When the shoulder straps pull a seat hoop forward, a strut on each side has to push back. Design that strut; 20 a year.

Datum: the centre of the upper face of a small aluminium plate, 46 mm wide and 90 mm long, welded on a frame rail. The strap bar's axis is 601 mm above it and 161 mm behind it. At that height the strut joins the hoop's flat outer side, which lies 20 mm inboard of the datum. The hoop's leg is 40 mm deep there.

The strut is pressed with 5,800 N along its length. Water may get in, and must get out again.

This is a compression piece 622 mm long between its joints, so buckling sets the section. Square 6061-T6 tube, 20 x 20 x 1.5 mm, buckles at π² × 69,000 × 6,015 / 622² = 10.6 kN with free ends, 1.8 times the load. The direct stress is only about 54 MPa, and 59 MPa beside the foot's drain notch.

A square tube lays a flat face against the hoop for welding. Lapping it beside the hoop also puts some bending into the joint, which a pull test should check.

The foot is mitred at 15°, the strut's lean, so it stands flat on its plate. The tube is 635 mm long on its axis and ends 13 mm past the strap bar's line. A notch in the lower-facing wall, 6 mm wide and 5 mm high, is cut up from the foot's edge. It drains the tube down to the plate and vents the foot's weld, which stops on either side of it. A 4 mm hole 17 mm up the same wall would drain all but the last 15 mm, and about 4.5 ml of water would stay in the foot for good. The notch's top is round, as a 6 mm cutter leaves it.

The part in FreeCAD (millimetres):

```python
"""Hoop stay. It stands on its plate and laps the outside of the hoop; a notch in its foot drains it down to the plate.

The origin is the middle of the foot, 10 mm inboard of the plate's centre. y runs up the stay, and -z is its lower-facing side.
"""

import math
import FreeCAD as App
import Part
from FreeCAD import Vector

TUBE_CORNER = 1.5  # outer corner radius of rectangular tube, in walls
STAY, STAY_WALL, STAY_L, STAY_LEAN = 20, 1.5, 635, 15  # the stays meet the hoop at the harness bar, and take the pull of the shoulder straps
NOTCH_W, NOTCH_H = 6, 5  # in the lower-facing wall, up from the foot's edge; the foot's weld stops on either side of it


def rounded_bar(width, height, radius):
    bar = Part.makeBox(width, STAY_L + STAY, height, Vector(-width / 2, -STAY, -height / 2))
    return bar.makeFillet(radius, [e for e in bar.Edges if e.BoundBox.YLength > STAY])


def box_tube(width, height, wall):
    outer = rounded_bar(width, height, TUBE_CORNER * wall)
    inner = rounded_bar(width - 2 * wall, height - 2 * wall, (TUBE_CORNER - 1) * wall)
    return outer.cut(inner)


stay = box_tube(STAY, STAY, STAY_WALL)

# the foot is cut to the stay's lean
below = Part.makeBox(4 * STAY, 2 * STAY, 4 * STAY, Vector(-2 * STAY, -2 * STAY, -2 * STAY))
stay = stay.cut(below.rotated(Vector(0, 0, 0), Vector(1, 0, 0), STAY_LEAN))

# round-topped notch
foot_edge = STAY / 2 * math.tan(math.radians(STAY_LEAN))
notch_y = foot_edge + NOTCH_H - NOTCH_W / 2
notch_z = -STAY / 2 - 2 * STAY_WALL
notch = Part.makeCylinder(NOTCH_W / 2, 4 * STAY_WALL, Vector(0, notch_y, notch_z))
notch = notch.fuse(Part.makeBox(NOTCH_W, STAY, 4 * STAY_WALL, Vector(-NOTCH_W / 2, notch_y - STAY, notch_z)))

result = stay.cut(notch.removeSplitter()).removeSplitter()
Part.show(result)
```
